- Covers an infrared distance sensor that looks sideways out of a robot's bumper, so that the robot can follow a wall.
- The bumper wall is round: outer radius 166, 2 mm thick. A border 2.5 mm wide round the opening is sunk by 0.6 mm.
- Its opening is 46.2 wide and 18.7 high with 3.1 mm corners, cut straight through along the sideways direction. Its centre is 37 mm ahead of the body's axis and 49.75 mm over the floor.
- The sensor, 19 x 12.5 mm, is glued to the back of the window. Its centre is 10.5 mm behind the opening's centre, at the same height, and its face is curved to radius 163.6.
- The window goes in from inside the bumper. It must not be pushed out or scraped by furniture.
- 50,000 a year; household dust and wiping with a damp cloth.

Infrared has to pass while the sensor stays out of sight, and the bumper gets knocked. Dark-tinted polycarbonate that transmits infrared does both, and it moulds to the curve.

The pane is 2 mm thick and follows the wall. It fills the opening with 0.1 mm of gap all round. Its face lies 0.4 mm below the wall's surface beyond the sunk border, so furniture that reaches above or below the border rubs the bumper first. A level rail less than 23.7 mm high, just at the window's height, can still scrape the pane, because the round wall falls away by 2 mm toward the border's ends. There the part misses its need, and the bumper must change: an upright ridge on the border at the front and rear edges of the opening, as high as the opening and 1.5 mm proud of the wall, so to radius 167.5. Midway between the ridges a straight rail across both lies 1.7 mm further in, at 165.8, which clears the pane's face at 165.6 by 0.2 mm.

Behind the wall a flange, 1.4 mm thick, reaches 2 mm past the pane's edge. It gives the glue an area and stops the window from coming out forward. The flange is a frame, open in the middle by 43.6 x 16.1 mm, so the sensor sits directly on the pane with a single 2 mm layer in front of it. All edges run sideways, parallel to the opening, which is also the direction in which the mould opens.

CAD program (OpenSCAD, mm):

```openscad
// Wall window, on the robot's right (-x). The origin lies on the body's axis, 2.5 mm over the floor; the nose points to -y.

$fn = 96;

WALL = 2.0;
WALL_R = 166.0;
SIDE_WINDOW_Y = [-60.0, -14.0];
SIDE_WINDOW_Z = [38.0, 56.5];
FAR = 200;
eps = 0.01;

module rect(x0, x1, y0, y1, r) {
    offset(r = r)
        offset(delta = -r)
            translate([x0, y0])
                square([x1 - x0, y1 - y0]);
}

module side_window(by = 0) {
    rect(SIDE_WINDOW_Y[0] - by, SIDE_WINDOW_Y[1] + by,
         SIDE_WINDOW_Z[0] - by, SIDE_WINDOW_Z[1] + by, 3 + by);
}

module ring(r0, r1) {
    difference() {
        cylinder(r = r1, h = 100, $fn = 720);
        translate([0, 0, -eps])
            cylinder(r = r0, h = 100 + 2 * eps, $fn = 720);
    }
}

// sketches in (y, z), drawn along x
module through() {
    translate([-FAR, 0, 0])
        rotate([90, 0, 90])
            linear_extrude(FAR - 120)
                children();
}

union() {
    intersection() {
        through() side_window();
        ring(WALL_R - WALL - 0.4, WALL_R - 0.4);
    }

    // glue flange
    intersection() {
        through()
            difference() {
                side_window(2);
                side_window(-1.2);
            }
        ring(WALL_R - WALL - 1.4, WALL_R - WALL);
    }
}
```
